Design the outer piece of the index and little fingers of a child's cord-driven hand, 60 a year. From its joint axis it folds 90° toward the palm on a link with a 5.4 mm wide tongue of 6 mm radius, whose collar, 6.5 mm behind the axis, must stop it when straight; the joint's snap pin is 4.8 mm round with a flat 1.8 mm off its axis, a 5.6 × 6 × 1.4 mm head whose 6 mm side starts level with that flat, a 3.8 mm wide far end, and a 1.4 mm long barb whose back is 9.2 mm from under the head, and nothing of it may stand out. A 0.9 mm closing cord arrives 3.85 mm to the palm side of the axis and should keep near that arm as the joint bends, a 2 mm elastic arrives at the back, both are tied here, the pad takes 22 N about 18 mm ahead of the axis, digits stand at a 14 mm pitch, and the folded tip has 13.5 mm on its palm side and 38 mm of length.

With 22 N at 18 mm, the cord pulls at least 22 × 18/3.85 = 103 N with the joint straight, so the knot and the cord's turn need solid crosspieces. I print the tip in PLA on its back, with the layers along the finger and support under the pad.

The body is 12 mm wide, which leaves 2 mm between digits. It runs straight for 17.5 mm, then bends up to a domed pad tilted 36°. It ends 33.5 mm ahead of the axis and 12 mm to the palm side, inside the 13.5.

A 6.0 mm fork takes the tongue, and wings at the back meet the collar. At the fork's end the cord passes under a keeper, which holds it down on the joint for about the first 45°. Beyond that the cord lifts off the tongue, and at 90° its arm is about 5.8 mm, half as much again as the 3.85. So the part as drawn doesn't keep the cord near its arm over the whole fold. The keeper needs a 1 mm wide nose that reaches into the tongue's groove, to 4.7 mm from the axis; the cord then has to pass inside it, and its arm stays within 4.7 − 0.45 = 4.25 mm. A 2.2 mm square rib carries the keeper from cheek to cheek. Bars of 3.2 × 2.6 and 2 × 2 mm in open pockets take the two knots.

The pin's head lies in a pocket. Its hole narrows to 4.0 mm in the far cheek, and the barb catches behind that in a 1.6 mm deep counterbore.

The part in build123d (millimetres):

```python
"""Short fingertip."""

import math
from collections import namedtuple
from build123d import *

PLAY = 0.3  # pins in their bores, heads in their pockets
PUSH_FIT = 0.2  # seats that don't turn
STOP_GAP = 0.05
DIGIT_W, DIGIT_R, DIGIT_BACK, DIGIT_EDGE = 12, 6, 7, 2.8
LINK_L, TONGUE_W = 23.5, 5.4
FORK_W, FORK_DEPTH = TONGUE_W + 2 * PLAY, 6.4
COLLAR_TO = 17
GROOVE_W, GROOVE_FLOOR = 1.8, 3.4
ELASTIC_WAY = 2.6
ELASTIC_Z = -GROOVE_FLOOR - ELASTIC_WAY / 2
SHORT_KNEE = 17.5
PAD_SECTIONS = [(3.5, 1.1, 16, 11.8, 11.8, 3.6), (7.1, 3.9, 29, 11.2, 10.7, 4.3), (10.5, 6.8, 36, 10.2, 9.7, 4.5)]
PAD_DOME = 5.8
KNOT_FLOOR, KNOT_END, CORD_BAR_AT, CORD_BAR_Z, CORD_BAR = 1.2, 1, 5.2, 3.9, (3.2, 2.6)
KEEPER_Z, KEEPER_R, KEEPER_RISE, KEEPER_RIB = -1.5, 1, 35, 2.2
WINDOW_L, WINDOW_FLOOR, ELASTIC_BAR_AT, ELASTIC_BAR_Z, ELASTIC_BAR = 7.2, -0.6, 4, -4.2, (2, 2)
Pin = namedtuple("Pin", "d under over head waist leg root neck barb barb_l")
DIGIT_PIN = Pin(d=4.8, under=1.8, over=2.2, head=(1.4, 5.6, 6), waist=3.8, leg=7.3, root=1.2, neck=1.1, barb=0.55, barb_l=1.4)
END_PLAY = 0.2
SEAT_CORNER = 0.7
PIN_NOSE = END_PLAY + DIGIT_PIN.barb_l
BARB_ROOM = DIGIT_PIN.d + 2 * DIGIT_PIN.barb + PLAY
PIN_WAY = (-DIGIT_PIN.under - PLAY / 2, DIGIT_PIN.over + PLAY / 2)
FINGER_SEAT, FINGER_LEDGE = DIGIT_W / 2 - DIGIT_PIN.head[0], DIGIT_W / 2 - PIN_NOSE
CORD_WAY = 2


def brick(xs, ys, zs):
    """A box between two values of each of x, y and z."""
    return Solid.make_box(*(abs(b - a) for a, b in (xs, ys, zs)), Plane((min(xs), min(ys), min(zs))))


def rod(d, start, end):
    """A cylinder from one point to another."""
    way = Vector(end) - Vector(start)
    return Solid.make_cylinder(d / 2, way.length, Plane(start, z_dir=way))


def about(size, middle=0):
    """Both ends of a size that lies about a middle."""
    return middle - size / 2, middle + size / 2


def eased(rows, steps):
    """Rows of sizes with further rows between them on a smooth curve, for a loft that flows."""
    ends = [[2 * a - b for a, b in zip(*pair)] for pair in (rows[:2], rows[:-3:-1])]
    wide = [ends[0], *rows, ends[1]]
    curve = lambda a, b, c, d, t: b + t * (c - a + t * (2 * a - 5 * b + 4 * c - d + t * (3 * (b - c) + d - a))) / 2
    return [[curve(*sizes, k / steps) for sizes in zip(*wide[i:i + 4])] for i in range(len(rows) - 1) for k in range(steps)] + [rows[-1]]


def seated(seat, way, top=-1):
    """A pin's place: along y from its seat, with its top toward +x or -x."""
    return Location(Plane((0, seat, 0), x_dir=(0, way, 0), z_dir=(top, 0, 0)))


FINGER_PIN, FINGER_GRIP = seated(-FINGER_SEAT, 1, 1), FINGER_SEAT + FINGER_LEDGE


def head_pocket(size):
    """Room for a pin's head, which keeps the pin from turning."""
    thick, wide, high = size.head
    return brick((-2 * thick, 0), about(wide + PLAY), about(high + PLAY, high / 2 - size.under))


def pin_seat(grip, ledge, size=DIGIT_PIN):
    """Room for a digit pin: the head's pocket, and a D-shaped hole that narrows to the waist in the far cheek."""
    with BuildPart() as seat:
        with BuildSketch(Plane.YZ):
            with Locations((0, PIN_WAY[0])):
                RectangleRounded(size.waist + PUSH_FIT, 2 * size.d, SEAT_CORNER, align=(Align.CENTER, Align.MIN))
            Circle((size.d + PUSH_FIT) / 2, mode=Mode.INTERSECT)
        extrude(amount=grip)
        add(rod(size.d + PUSH_FIT, (0, 0, 0), (grip - ledge, 0, 0)).split(Plane.XY.offset(PIN_WAY[0])))
        add(head_pocket(size))
    return seat.part


knee = SHORT_KNEE

wing = COLLAR_TO - LINK_L + STOP_GAP
middle, high = (DIGIT_R - DIGIT_BACK) / 2, DIGIT_R + DIGIT_BACK
across = lambda x, z, tilt: Plane((x, 0, z), x_dir=(0, 1, 0), z_dir=Vector(1, 0, 0).rotate(Axis.Y, -tilt))
with BuildPart() as tip:
    # Bent pad with a domed end
    for along, up, tilt, w, h, r in eased([(0, middle, 0, DIGIT_W, high, DIGIT_EDGE), *PAD_SECTIONS], 4):
        last = across(knee + along, up, tilt)
        with BuildSketch(last):
            RectangleRounded(w, h, r)
    for angle in range(14, 90, 12):
        size = math.cos(math.radians(angle))
        with BuildSketch(last.offset(PAD_DOME * math.sin(math.radians(angle)))):
            RectangleRounded(w * size, h * size, r * size)
    loft()
    # Straight shank, rounded about the pin, with square wings that stop on the collar
    extrude(tip.faces().sort_by(Axis.X)[0], amount=knee - wing, dir=(-1, 0, 0))
    with BuildSketch(Plane.XZ):
        Polygon((0, 0), (0, high), (wing, high), (wing, -DIGIT_R / 2), (-DIGIT_R, 0), align=None)
        Circle(DIGIT_R, mode=Mode.SUBTRACT)
    extrude(amount=DIGIT_W, both=True, mode=Mode.SUBTRACT)
    # Fork, and the pockets for both knots
    add(brick((wing, FORK_DEPTH), about(FORK_W), about(2 * high)), mode=Mode.SUBTRACT)
    with BuildSketch(Plane.XY.offset(KNOT_FLOOR)):
        with Locations((knee - KNOT_END, 0)):
            RectangleRounded(knee, FORK_W, 1.2, align=(Align.MAX, Align.CENTER))
    extrude(amount=DIGIT_R, mode=Mode.SUBTRACT)
    with BuildSketch(Plane.XY.offset(WINDOW_FLOOR)):
        with Locations((knee - ELASTIC_BAR_AT, 0)):
            RectangleRounded(WINDOW_L, FORK_W, 1)
        with Locations((FORK_DEPTH - 1, 0)):
            Circle(FORK_W / 2)
    extrude(amount=-DIGIT_BACK, mode=Mode.SUBTRACT)
    add(rod(ELASTIC_WAY, (0, 0, ELASTIC_Z), (knee - ELASTIC_BAR_AT, 0, ELASTIC_Z)), mode=Mode.SUBTRACT)
    # The cord's way under the keeper, from the fork's end up to its knot
    slope, high_way = math.tan(math.radians(KEEPER_RISE)), CORD_WAY / math.cos(math.radians(KEEPER_RISE))
    mouth = FORK_DEPTH + (KNOT_FLOOR - KEEPER_Z) / slope
    with BuildSketch(Plane.XZ) as way:
        Polygon((FORK_DEPTH, KNOT_FLOOR), (FORK_DEPTH - 1, KNOT_FLOOR), (FORK_DEPTH - 1, KEEPER_Z - high_way - slope),
                (mouth + high_way / slope, KNOT_FLOOR), (mouth, KNOT_FLOOR), (FORK_DEPTH, KEEPER_Z), align=None)
        fillet(way.vertices().sort_by_distance((FORK_DEPTH, KEEPER_Z, 0))[0], KEEPER_R)
    extrude(amount=GROOVE_W / 2, both=True, mode=Mode.SUBTRACT)
    # A rib carries the keeper from cheek to cheek
    add(brick((FORK_DEPTH, FORK_DEPTH + KEEPER_RIB), about(FORK_W), (KNOT_FLOOR, KNOT_FLOOR + KEEPER_RIB)))
    # Tie bars
    with BuildSketch(Plane.XZ) as bars:
        with Locations((knee - CORD_BAR_AT, CORD_BAR_Z)):
            Rectangle(*CORD_BAR)
        with Locations((knee - ELASTIC_BAR_AT, ELASTIC_BAR_Z)):
            Rectangle(*ELASTIC_BAR)
        chamfer(bars.vertices(), 0.6)
    extrude(amount=FORK_W / 2, both=True)
    # Seat of the finger pin, whose split nose lies flush in a counterbore
    add(FINGER_PIN * pin_seat(FINGER_GRIP, FINGER_LEDGE), mode=Mode.SUBTRACT)
    add(rod(BARB_ROOM, (0, DIGIT_W / 2, 0), (0, FINGER_LEDGE, 0)), mode=Mode.SUBTRACT)

result = tip.part
```
